The arm's control box needs a floor to stand on inside a robot's cabinet. Take the cabinet's middle as datum.

Two cross rails of 40 mm square tube run across at x ±246. Each has M4 rivet nuts in its top at y ±60. The box weighs 12 kg and measures 380 x 280 mm, its middle at x 14. It has four M6 threads in its underside, 330 x 230 mm apart, and is screwed on from below before both go in. They are then lowered together through the frame's open top, which is 620 x 370 mm. The robot drives over 10 mm sills. 200 a year.

With the box screwed to it, the sheet only has to bridge from the box's feet to the rails; the box itself keeps the middle flat. The longer gap is 75 mm and carries about 55 N. On a 366 mm wide, 2 mm sheet that bends with 17 MPa and sags about 0.2 mm. So a plain flat piece of 2 mm DC01 is enough, with no folded edges, even with jolts of several times the weight.

It measures 596 x 366 mm with 5 mm corners, and passes the frame's opening with 2 mm at each side and 12 at each end.

Four 5 mm holes take the M4 screws into the rails, and four of 6.6 mm the box's M6. The M6 heads hang below the sheet, but the nearest is 47 mm inside its rail's edge, so the shelf still lies flat. Laser cut, edges brushed, powder coated.

The model, in CadQuery:

```python
"""Shelf."""

import cadquery as cq

CAB_L = 700
CAB_W = 450
TUBE = 40
FOOT_AT = (246, 155)
DOOR_T = 2
PANEL_GAP = 2
BOX_X = 14
BOX_HOLES = (165, 115)
SHELF_SCREW_Y = 60
OPENING_L = CAB_L - 2 * TUBE
OPENING_W = CAB_W - 2 * TUBE
CLEAR = {2: 2.4, 3: 3.4, 4: 4.5, 5: 5.5, 6: 6.6, 8: 9, 10: 11}  # clearance holes, ISO 273 medium


def corners(x, y, at=(0, 0)):
    return [(at[0] + u, at[1] + v) for u, v in ((x, y), (-x, y), (-x, -y), (x, -y))]


shelf = (
    cq.Workplane("XY")
    .box(OPENING_L - 2 * PANEL_GAP - 20, OPENING_W - 2 * PANEL_GAP, DOOR_T, centered=(True, True, False))
    .edges("|Z")
    .fillet(5)
    .faces(">Z")
    .workplane(origin=(0, 0, DOOR_T))
    .pushPoints(corners(FOOT_AT[0], SHELF_SCREW_Y))
    .hole(5)
    .pushPoints(corners(*BOX_HOLES, (BOX_X, 0)))
    .hole(CLEAR[6])
)

result = shelf
```
